The rear end of a water-cooled spindle needs a closure that carries the hose fittings (G1/8, two) and the power socket, and it must pass a 125 mm clamp. It seats on a steel flange, the datum, which has a 91.85 mm pilot 3 mm high and tapped M5 holes on a 108 mm circle at 50, 135, 225 and 310 degrees. Water arrives through 5 mm holes at radius 54 mm, at 155 and 205 degrees, with O-rings in the flange. A 46 mm bearing cover stands 17 mm high in the middle, with phase leads round it. The socket has a 20 mm body and four M3 screws on a 25 mm square, and its solder cups reach 15 mm below its flange. The metal must be earthed from inside. Enclosure IP54, water test 6 bar; 2,000 a year.

Water outside and wiring inside share one part, so I keep a solid wall between them. The cap is 6061, turned, drilled and anodised.

A 92 mm cavity, 23 mm deep, fits the pilot and leaves 6 mm above the bearing cover for the leads. The wall round it is 16.3 mm thick, and the ports run down inside it. Each has 9 mm of G1/8 thread and then a 5 mm hole to the flange, with about 3 mm of metal left on either side of the thread.

The outside is 124.6 mm, to pass the clamp, and the length 34 mm. The end wall is 11 mm thick. The socket's M3 holes are blind, 8.5 mm deep, so spray cannot follow the screws inside. An M4 hole of the same depth, tapped from within, takes the earth screw; its seat is masked from the anodising, which would insulate it. The M5 heads are sunk 6 mm. Their seats and the socket's M3 threads are masked too: the earth wire ends on this cap, and only through these screws does the earth reach the steel flange, the spindle body behind it and the socket's metal shell. Spray would corrode the bare M5 seats, so lacquer seals the heads once they are tight. Behind the flange, the earth has to cross the anodised water jacket to reach the outer sleeve. I ask the jacket's designer to mask its M5 threads as well, and the last 24 mm of its outside, which the sleeve grips clear of the water.

CAD program (build123d, mm):

```python
"""Rear cap."""

from build123d import *

BODY_D = 125
END_D = BODY_D - 0.4  # the rear cap passes through the router's clamp
EDGE = 0.5
SEAM = 0.2  # chamfer on the outer edge at the flange
TAP_DRILL = {3: 2.5, 4: 3.3, 5: 4.2, 6: 5}
CLEARANCE = {3: 3.4, 5: 5.5}
SCREW, COUNTERBORE_D, SMALL_SCREW = 5, 9, 3
REAR_CAP_L, REAR_EDGE = 34, 0.8
PORT_R, PORT_ANGLES = 54, (155, 205)  # inlet, outlet
PORT_D = 9.728
PORT_DRILL = 8.8
PORT_THREAD_L = 9
PORT_DEEP = 12
CAVITY_D, CAVITY_DEEP = 92, 23
REAR_CIRCLE = 108
REAR_SINK = 6
CAP_ANGLES = (50, 135, 225, 310)
SOCKET_R = 32
SOCKET_HOLE = 20.5
SOCKET_PITCH = 25
EARTH, EARTH_R, EARTH_ANGLE, SMALL_THREAD_L, SMALL_DEEP = 4, 34, 270, 7.4, 8.5
WATERWAY = 5
FLIP = Rot(180, 0, 0)


def half_section(*corners):
    """The sketch of a turned piece. A corner is (diameter, z) or (diameter, z, chamfer)."""
    with BuildSketch(Plane.XZ) as sketch:
        Polygon(*[(d / 2, z) for d, z, *_ in corners], align=None)
        for d, z, size in (corner for corner in corners if len(corner) == 3):
            chamfer(sketch.vertices().sort_by_distance((d / 2, z))[0], size)
    return sketch.sketch


def around(radius, angles, z=0):
    return [Rot(0, 0, angle) * Pos(radius, 0, z) for angle in angles]


def tapped_hole(size, thread_l, depth):
    CounterBoreHole(TAP_DRILL[size] / 2, size / 2, thread_l, depth)


with BuildPart() as cap:
    revolve(half_section((CAVITY_D, 0, EDGE), (END_D, 0, SEAM), (END_D, REAR_CAP_L, REAR_EDGE), (0, REAR_CAP_L),
                         (0, CAVITY_DEEP), (CAVITY_D, CAVITY_DEEP)), Axis.Z)
    with Locations((0, 0, REAR_CAP_L)):
        with Locations(*around(REAR_CIRCLE / 2, CAP_ANGLES)):  # heads' seats masked from anodising: earth to the flange
            CounterBoreHole(CLEARANCE[SCREW] / 2, COUNTERBORE_D / 2, REAR_SINK)
        with Locations(*around(PORT_R, PORT_ANGLES)):  # G1/8 ports
            CounterBoreHole(PORT_DRILL / 2, PORT_D / 2, PORT_THREAD_L, PORT_DEEP)
            Hole(WATERWAY / 2)
        with Locations((SOCKET_R, 0)):
            Hole(SOCKET_HOLE / 2)
            with GridLocations(SOCKET_PITCH, SOCKET_PITCH, 2, 2):
                tapped_hole(SMALL_SCREW, SMALL_THREAD_L, SMALL_DEEP)  # threads masked: earth to the socket's shell
    with Locations(*around(EARTH_R, [EARTH_ANGLE], CAVITY_DEEP)), Locations(FLIP):
        tapped_hole(EARTH, SMALL_THREAD_L, SMALL_DEEP)  # seat masked: earth from the wire

result = cap.part
```
